We need the front half of the pole enclosure of a 690 V, 630 A switch disconnector, 20,000 a year: it closes four chambers, 41 x 135 mm at 45 mm pitch, carries the hand mechanism and lets electricians see the contacts. From the joint with the 185 x 205 mm rear half and its centre, the fixed contacts stand 39 to 47 mm up, at the foot of arc chutes that reach 32 mm forward, and 36 mm from 62 mm up; clear panes 2 mm thick cover the view; a 42 mm rotor axle lies in the joint, 10 mm below centre, with a 12 mm ball 42 mm out, in the left chamber, for the mechanism to swing it by, on a hood 18 mm wide and 34 mm in radius; the mechanism's steel plate rests 43.5 mm forward, with a crank taking 6.3 mm behind it; and terminal bolts with 24 mm washers, 87.5 mm above and below centre, are tightened from the front. A 400 N heave puts 32 N m on the mechanism, arc gas must leave upward, away from the operator, and panels see -25 to 70 °C.

This part stands between arcs and the operator, so it is compression moulded in BMC, which tolerates arcs and stays stiff when hot.

Each chamber has a window 33 x 23 mm in front of its contact. The panes are larger and go in from behind, so arc pressure seats them. Three vents of 3 x 20 mm per pole, about 170 mm² in all after draft, open into the upper terminal pocket; one mould slide forms them. A 3 mm baffle hangs from each chamber's ceiling to within 0.2 mm of the chute. It holds the chute down and makes the gas pass through it instead of over it.

The mechanism lies in a well with a floor 2.5 mm thick, deepened where the crank swings. Four tapping screws hold it, about 57 mm from the middle of their pattern, so the heave's torque gives each 32 / (4 x 0.057) = 140 N sideways. Its 400 N also push the whole mechanism, 100 N per screw, so a screw bears up to 240 N sideways. The hand pushes about 88 mm in front of the steel plate, so the heave also tilts the mechanism about the plate's edge, 70 mm from the far pair of screws, and pulls each of these with up to 400 x 0.088 / (2 x 0.07) = 250 N. The terminal pockets narrow to mouths 27 mm wide, which still pass the washers.

The model, in CadQuery:

```python
"""Middle case: the front half, seen from the front, with x right, y up and z toward the operator.

z = 0 is its front face; the joint with the rear half is at z = -50.
"""

import math
import cadquery as cq

DRAFT = 0.6
SHUT_OFF = 3
WALL = 2.5
PLAY = 0.2
WIDTH, HEIGHT, END_WIDTH, STEP_HEIGHT = 185, 205, 180, 180
SEAM = -50
PITCH = 45
POLES = [PITCH * (k - 1.5) for k in range(4)]
PARTITIONS = [-PITCH, 0, PITCH]
KEYHOLE_Y, KEYHOLE_D, KEYHOLE_SLOT = 92.5, 4.8, 3
POCKET_W, POCKET_Y, POCKET_R = 34.8, 70.5, 13
MOUTH_W, MOUTH_Y, MOUTH_LIP = 27, 75, 5
FIXING_Y, FIXING_BORE = 75, 10.6
FIXING_D, FIXING_SEAT = 6.5, -20  # for an M5 pan head on its washer
SHIELD_HOLE_Y, SHIELD_HOLE_D = 85, 3
MARKER_SEAT, MARKER_DEPTH = (-10, -2.8), 0.3
CHAMBER_W, CHAMBER_Y, CEILING = 41, 67.5, -4
LAP_W, LAP_H, LAP_RUNS = 1.7, 4, [(-66, -32), (12, 66)]  # overlap of the walls at the seam
WINDOW_W = 33
WINDOW_Y = (32.5, 55.5)
VENT_W, VENT_PITCH, VENT_Z, BAFFLE_Y = 3, 6, (-28, -8), (59, 62)
WELL = (-84, 84, -51, 26.5)  # room for the mechanism: left, right, bottom, top
CASE_SCREW, FRAME_SCREW = (4.2, 50, 8, 3.5), (3.5, 9.5, 6.6, 2.9)
COVER_SCREW = (2.9, 19, 5.5, 2.4)
PILOT = 0.9  # of the diameter, for a thermoset
CASE_SCREWS = [(x, y) for x in (-PITCH, PITCH) for y in (-84, 84)]
PAD_T = 8
PAD_Z = -77
PIVOT_Y = -10
SWING = 40
JOURNAL_D = 42
AXLE_L = 180.6
STUD_R = 42
STUD_BALL_D = 12
HOOD_W = 18
HOOD_R = 34
CHIMNEY_L = 53
CHIMNEY_Z = -26
OVERRUN = 4  # degrees that the rotor runs on past each end of its swing
CHEEK_TOP = -18
SHAFT_X = -22.5
CAM_THROW = 106
DRIVE_ANGLE = 300
LOST_MOTION = 0.6  # degrees of play in the crank's slot and fork
REAR_PLATE_Z = -6.5
CAM_DROOP = 12
DRIVE_R = 30
STOP_R = 20
ANCHOR_R = 92
CRANK_Z = -12.8
CRANK_RIM = 11.6
CRANK_HUB_D = 30
FORK_W = 23
FORK_R = 57
BALL_D = 6
DETENT_END = 35
FRAME_SCREWS, FRAME_HOLE_Z = [(-22.5, 21.5), (-30, -44), (67.5, 20), (67.5, -44)], -14.3
COVER_SCREWS, END_SCREW = [(x, y) for x in (-88.2, 88.2) for y in (-24, 24)], (-10.5, 67.5)
FRONT_SCREWS = COVER_SCREWS + [(END_SCREW[0], side * END_SCREW[1]) for side in (-1, 1)]
BOTH_ENDS = (1, -1)


def turned(point, angle):
    x, y = point
    c, s = math.cos(math.radians(angle)), math.sin(math.radians(angle))
    return (x * c - y * s, x * s + y * c)


def polar(r, angle):
    return turned((r, 0), angle)


def bearing(x, y):
    return math.degrees(math.atan2(y, x))


def crank_angle(tilt):
    """How far the crank's fork points below the level, with the rotor tilted so far from mid-swing toward ON."""
    return -bearing(CRANK_ARM, PIVOT_Y + polar(STUD_R, tilt)[1])


ANCHOR = polar(ANCHOR_R, -CAM_DROOP)
POSTS = [ANCHOR, (0, STOP_R), (-17, -43.5), (17, -43.5)]
STUD_X = POLES[0]
CRANK_ARM = SHAFT_X - STUD_X
CRANK_OFF = crank_angle(-SWING / 2)
CRANK_SWING = CRANK_OFF - crank_angle(SWING / 2)
CRANK_ENDS = [crank_angle(side * (SWING / 2 + OVERRUN)) for side in (1, -1)]
FREE_RUN = CAM_THROW - CRANK_SWING - LOST_MOTION
SLOT_ANGLE = DRIVE_ANGLE - CRANK_OFF - FREE_RUN


def narrowing(start, end):
    """How far the draft moves a wall between two levels."""
    return abs(end - start) * math.tan(math.radians(DRAFT))


def bands(start, end, width, y0, y1, xs=(0,), r=0, sides=(1,), draft=DRAFT):
    """Rectangles at start, extruded to end, narrowing by the draft."""
    sketch = cq.Sketch().rect(width, y1 - y0)
    if r:
        sketch = sketch.vertices().fillet(r).reset()
    places = [(x, side * (y0 + y1) / 2) for x in xs for side in sides]
    return (
        cq.Workplane(origin=(0, 0, start))
        .pushPoints(places)
        .placeSketch(sketch)
        .extrude(end - start, taper=draft)
    )


def discs(start, end, d, places):
    """Circles at start, extruded to end, narrowing by the draft."""
    return (
        cq.Workplane(origin=(0, 0, start))
        .pushPoints(places)
        .circle(d / 2)
        .extrude(end - start, taper=DRAFT)
    )


def from_shaft(places):
    return [(SHAFT_X + x, y) for x, y in places]


def case_outline():
    body = bands(0, SEAM, WIDTH, -STEP_HEIGHT / 2, STEP_HEIGHT / 2).union(
        bands(0, SEAM, END_WIDTH, -HEIGHT / 2, HEIGHT / 2)
    )
    # keyholes for the phase barriers
    wider = 2 * narrowing(0, SEAM)
    places = [(x, side * KEYHOLE_Y) for x in PARTITIONS for side in BOTH_ENDS]
    return body.cut(
        bands(SEAM, 0, KEYHOLE_SLOT + wider, KEYHOLE_Y, HEIGHT, PARTITIONS, sides=BOTH_ENDS)
    ).cut(discs(SEAM, 0, KEYHOLE_D + wider, places))


def axle(centre=(0, 0, 0), play=0):
    """The rotor's axle, with coned ends for draft. With play, its five bearings in the seam."""
    end, r = AXLE_L / 2 + play, JOURNAL_D / 2 + play
    return (
        cq.Workplane(origin=centre)
        .polyline([(end, 0), (end - 0.5, r), (0.5 - end, r), (-end, 0)])
        .close()
        .revolve(360, (0, 0, 0), (1, 0, 0))
    )


def vents():
    """Gas outlets from each chamber into its upper terminal pocket."""
    z0, z1 = VENT_Z
    return (
        cq.Workplane("XZ", origin=(0, POCKET_Y + 6, 0))
        .pushPoints([(x + k * VENT_PITCH, (z0 + z1) / 2) for x in POLES for k in (-1, 0, 1)])
        .rect(VENT_W, z1 - z0)
        .extrude(POCKET_Y + 6 - (CHAMBER_Y - 2), taper=DRAFT)
    )


def arc_slot(r, start, sweep, width):
    half, end = width / 2, start + sweep
    return (
        cq.Workplane()
        .moveTo(*polar(r + half, start))
        .threePointArc(polar(r + half, start + sweep / 2), polar(r + half, end))
        .threePointArc(turned((r, half), end), polar(r - half, end))
        .threePointArc(polar(r - half, start + sweep / 2), polar(r - half, start))
        .threePointArc(turned((r, -half), start), polar(r + half, start))
        .close()
        .extrude(-1)
    )


def crank_room(start, end, rim, low, high):
    """The room that the output crank sweeps between two angles, with a rim around it."""
    inside, outside = 4, 3  # corner radii
    half, far = FORK_W / 2 + inside, -2 * FORK_R
    swept = (
        cq.Workplane()
        .polyline([
            turned((0, half), low),
            turned((far, half), low),
            turned((far, -half), high),
            turned((-DRIVE_R, -half), high),
            polar(DRIVE_R, SLOT_ANGLE + FREE_RUN + high),
        ])
        .close()
        .extrude(-1)
        .intersect(cq.Workplane().circle(FORK_R + inside).extrude(-1))
        .union(cq.Workplane().circle(CRANK_HUB_D / 2 + inside).extrude(-1))
        .union(arc_slot(DRIVE_R, SLOT_ANGLE + low, FREE_RUN + high - low, 2 * (CRANK_RIM + inside)))
    )
    core = swept.faces(">Z").val().outerWire().offset2D(-inside - outside)[0]
    wide = core.offset2D(outside + rim)[0]
    narrow = core.offset2D(outside + rim - narrowing(start, end))[0]
    return cq.Workplane(obj=cq.Solid.makeLoft(
        [wide.moved(cq.Location((SHAFT_X, 0, start))), narrow.moved(cq.Location((SHAFT_X, 0, end)))],
        True,
    ))


def stud_way(start, end, wall):
    d = STUD_BALL_D + 0.8 + 2 * wall
    length = 2 * polar(STUD_R, SWING / 2 + OVERRUN)[1] + d
    less = 2 * narrowing(start, end)
    return (
        cq.Workplane(origin=(STUD_X, PIVOT_Y, start))
        .slot2D(length, d, 90)
        .workplane(offset=end - start)
        .slot2D(length - less, d - less, 90)
        .loft(ruled=True)
    )


def crank_pocket(start, end, wall):
    """The room for crank and ball stud, and the channel of the detent."""
    half = BALL_D / 2 + PLAY + wall
    length = DETENT_END + 0.1 + wall
    return (
        crank_room(start, end, wall + 0.6, *CRANK_ENDS)
        .union(stud_way(start, end, wall + PLAY))
        .union(bands(start, end, length, -half, half, [SHAFT_X + length / 2]))
    )


crank_floor = CRANK_Z - PLAY
case = case_outline()
case = case.cut(bands(SEAM, -MOUTH_LIP, POCKET_W, POCKET_Y, HEIGHT, POLES, POCKET_R, BOTH_ENDS))
case = case.cut(bands(-MOUTH_LIP, 0, MOUTH_W, MOUTH_Y, HEIGHT, POLES, POCKET_R, BOTH_ENDS))
case = case.cut(bands(SEAM, CEILING, CHAMBER_W, -CHAMBER_Y, CHAMBER_Y, POLES))
# aprons that close the chambers and cage the conductors
case = case.union(
    bands(SEAM, PAD_Z + PAD_T + 2 * PLAY, POCKET_W - 2 * PLAY, CHAMBER_Y, POCKET_Y, POLES, sides=BOTH_ENDS)
)
# baffles: they hold the chutes down and send the gas through them
case = case.union(bands(CEILING, CHEEK_TOP + PLAY, CHAMBER_W + 2, *BAFFLE_Y, POLES))
case = case.union(bands(CEILING, REAR_PLATE_Z - WALL, WIDTH - 4, WELL[2] - WALL, WELL[3] + WALL))
case = case.union(crank_pocket(CEILING, crank_floor - WALL, WALL))
# chimney round the ball stud; the rotor's hood shuts it
case = case.union(
    bands(CEILING, CHIMNEY_Z, HOOD_W + 1, PIVOT_Y - CHIMNEY_L / 2, PIVOT_Y + CHIMNEY_L / 2, [STUD_X], 2)
)
case = case.cut(
    cq.Workplane("YZ", origin=(STUD_X, PIVOT_Y, SEAM))
    .circle(HOOD_R + 0.3)
    .extrude(HOOD_W / 2 + 1, both=True)
)
# bosses
case = case.union(discs(CEILING, -11, 7.5, FRONT_SCREWS))
case = case.union(discs(CEILING, -11, 15, from_shaft(POSTS)))
case = case.union(discs(REAR_PLATE_Z, FRAME_HOLE_Z - 2, 10, from_shaft(FRAME_SCREWS)))
case = case.cut(
    bands(0, REAR_PLATE_Z, WELL[1] - WELL[0], WELL[2], WELL[3], [(WELL[0] + WELL[1]) / 2], 2)
)
case = case.cut(crank_pocket(0, crank_floor, 0))
case = case.cut(stud_way(CHIMNEY_Z, crank_floor, 0))
# room for the rivet heads
case = case.cut(discs(REAR_PLATE_Z, REAR_PLATE_Z - 2, 9.5, from_shaft(POSTS)))
case = case.cut(discs(REAR_PLATE_Z, FRAME_HOLE_Z, PILOT * FRAME_SCREW[0], from_shaft(FRAME_SCREWS)))
case = case.cut(discs(0, -9, PILOT * COVER_SCREW[0], FRONT_SCREWS))
case = case.cut(discs(0, -9, SHIELD_HOLE_D, [(0, SHIELD_HOLE_Y), (0, -SHIELD_HOLE_Y)]))
# shallow steps beside two of the upper keyholes
case = case.cut(
    bands(
        0,
        -MARKER_DEPTH,
        MARKER_SEAT[1] - MARKER_SEAT[0],
        KEYHOLE_Y,
        HEIGHT / 2 + 1,
        [x + sum(MARKER_SEAT) / 2 for x in PARTITIONS[1:]],
        draft=SHUT_OFF,
    )
)
case = case.cut(bands(CEILING, 0, WINDOW_W, *WINDOW_Y, POLES, 2))
fixings = [(x, y) for x in (-PITCH, PITCH) for y in (-FIXING_Y, FIXING_Y)]
case = case.cut(discs(0, FIXING_SEAT, FIXING_BORE, fixings))
case = case.cut(discs(SEAM, FIXING_SEAT, FIXING_D, fixings))
case = case.cut(discs(SEAM, SEAM + 13, PILOT * CASE_SCREW[0], CASE_SCREWS))
# grooves for the rear half's lips, along the outer wall of each chamber and along the middle wall
lap_play = 0.15
lap_sides = [(x, math.copysign(1, x)) for x in POLES] + [(POLES[1], 1)]
laps = [x + side * (CHAMBER_W + LAP_W) / 2 for x, side in lap_sides]
for y0, y1 in LAP_RUNS:
    case = case.cut(
        bands(SEAM, SEAM + LAP_H + PLAY, LAP_W + 2 * lap_play, y0 - lap_play, y1 + lap_play, laps)
    )
case = case.cut(axle((0, PIVOT_Y, SEAM), PLAY))
case = case.cut(vents())

result = case
```
